Please design the front skin of a keypad: the surface people press and wipe. It lies on a clear smoked sheet inside a frame opening of 254 x 63 mm with 2 mm corners, and the frame stands 1 mm above that sheet.

Coordinates are u across from the middle, v up the slope; the opening's centre is (0, 41). Key stems end 0.5 mm above the sheet and travel 0.25 mm at 2.6 N. They stand at (−87, 51), (−87, 39), (−87, 27), (−59, 51), (−31.5, 27), (−12, 27), (12, 27), (31.5, 27), (59, 51), (59, 28) and (83, 39). Displays show through 36 x 15 mm areas at (±19.5, 45.5). Lamps of 5 x 2 mm are at (−103, 62), (−103, 51), (−103, 39), (−103, 27), (−59, 60), (−36, 58), (4, 62), (4, 58), (59, 60) and (59, 37.5). 400 a year; users wear gloves.

The skin must flex a quarter of a millimetre at eleven places and otherwise lie flat. A 0.3 mm PET film does that and wipes clean. The keys are hot formed in it, then the windows, lamp slots and outline are routed.

Each key is raised 0.5 mm, so the film's underside just meets the stem and the key has no dead travel. The key's top is then 0.8 mm above the sheet, 0.2 mm below the frame's face, where a sliding hand won't catch it. The keys' walls slope at 45 degrees and their corners are rounded, so the film draws without tearing. Keys are 10 to 13 mm high and 15 to 23 mm wide, which a gloved finger can feel and hit.

The film is one opaque colour, so both displays and all ten lamps get openings; the sheet behind closes them. The outline leaves 0.2 mm to the frame.

The model, in FreeCAD:

```python
"""Overlay."""

import math
import FreeCAD as App
import Part
from FreeCAD import Vector

PAD_V = 41
PAD_W = 262
PAD_H = 71
PAD_R = 6
PAD_RIM = 4
FILM_T = 0.3
EMBOSS = 0.5
KEYS = [(-87, 51, 23, 10), (-87, 39, 23, 10), (-87, 27, 23, 10), (-59, 51, 15, 11), (-31.5, 27, 15, 11), (-12, 27, 19, 11),
        (12, 27, 19, 11), (31.5, 27, 15, 11), (59, 51, 15, 11), (59, 28, 15, 11), (83, 39, 22, 13)]
LAMPS = [(-103, 62), (-103, 51), (-103, 39), (-103, 27), (-59, 60), (-36, 58), (4, 62), (4, 58), (59, 60), (59, 37.5)]
LAMP = (5, 2)
WINDOWS, WINDOW = [(-19.5, 45.5), (19.5, 45.5)], (36, 15)

UP = Vector(0, 0, 1)


def rounded_rectangle(u, v, w, h, r, z=0):
    """A wire centred on (u, v), at height z."""
    x0, x1 = u - w / 2, u + w / 2
    y0, y1 = v - h / 2, v + h / 2
    return Part.Wire([
        Part.makeLine(Vector(x0 + r, y0, z), Vector(x1 - r, y0, z)),
        Part.makeCircle(r, Vector(x1 - r, y0 + r, z), UP, 270, 360),
        Part.makeLine(Vector(x1, y0 + r, z), Vector(x1, y1 - r, z)),
        Part.makeCircle(r, Vector(x1 - r, y1 - r, z), UP, 0, 90),
        Part.makeLine(Vector(x1 - r, y1, z), Vector(x0 + r, y1, z)),
        Part.makeCircle(r, Vector(x0 + r, y1 - r, z), UP, 90, 180),
        Part.makeLine(Vector(x0, y1 - r, z), Vector(x0, y0 + r, z)),
        Part.makeCircle(r, Vector(x0 + r, y0 + r, z), UP, 180, 270),
    ])


def slot(u, v, length, h):
    """A wire with round ends, centred on (u, v)."""
    r = h / 2
    x0, x1 = u - length / 2 + r, u + length / 2 - r
    return Part.Wire([
        Part.makeLine(Vector(x0, v - r, 0), Vector(x1, v - r, 0)),
        Part.makeCircle(r, Vector(x1, v, 0), UP, -90, 90),
        Part.makeLine(Vector(x1, v + r, 0), Vector(x0, v + r, 0)),
        Part.makeCircle(r, Vector(x0, v, 0), UP, 90, 270),
    ])


def pad_sheet(t):
    outline = rounded_rectangle(0, PAD_V, PAD_W - 2 * PAD_RIM - 0.4, PAD_H - 2 * PAD_RIM - 0.4, PAD_R - PAD_RIM)
    return Part.Face(outline).extrude(Vector(0, 0, t))


def key_pads(z, grow=0):
    """The embossed keys, standing on z."""
    pads = []
    for u, v, w, h in KEYS:
        # The sides lean in at 45 degrees
        base = rounded_rectangle(u, v, w + 2 * grow, h + 2 * grow, 2 + grow, z)
        inset = grow - EMBOSS
        top = rounded_rectangle(u, v, w + 2 * inset, h + 2 * inset, 2 + inset, z + EMBOSS)
        pads.append(Part.makeLoft([base, top], True, True))
    return pads


def overlay_blank():
    # A printed film has clear windows; in one colour they are cut, and the backer closes them
    openings = [rounded_rectangle(u, v, *WINDOW, 1) for u, v in WINDOWS]
    openings += [slot(u, v, *LAMP) for u, v in LAMPS]
    return pad_sheet(FILM_T).cut([Part.Face(w).extrude(Vector(0, 0, FILM_T)) for w in openings])


overlay = overlay_blank().fuse(key_pads(FILM_T)).removeSplitter()
overlay = overlay.cut(key_pads(0, -FILM_T * math.tan(math.radians(22.5)))).removeSplitter()

result = overlay
Part.show(result)
```
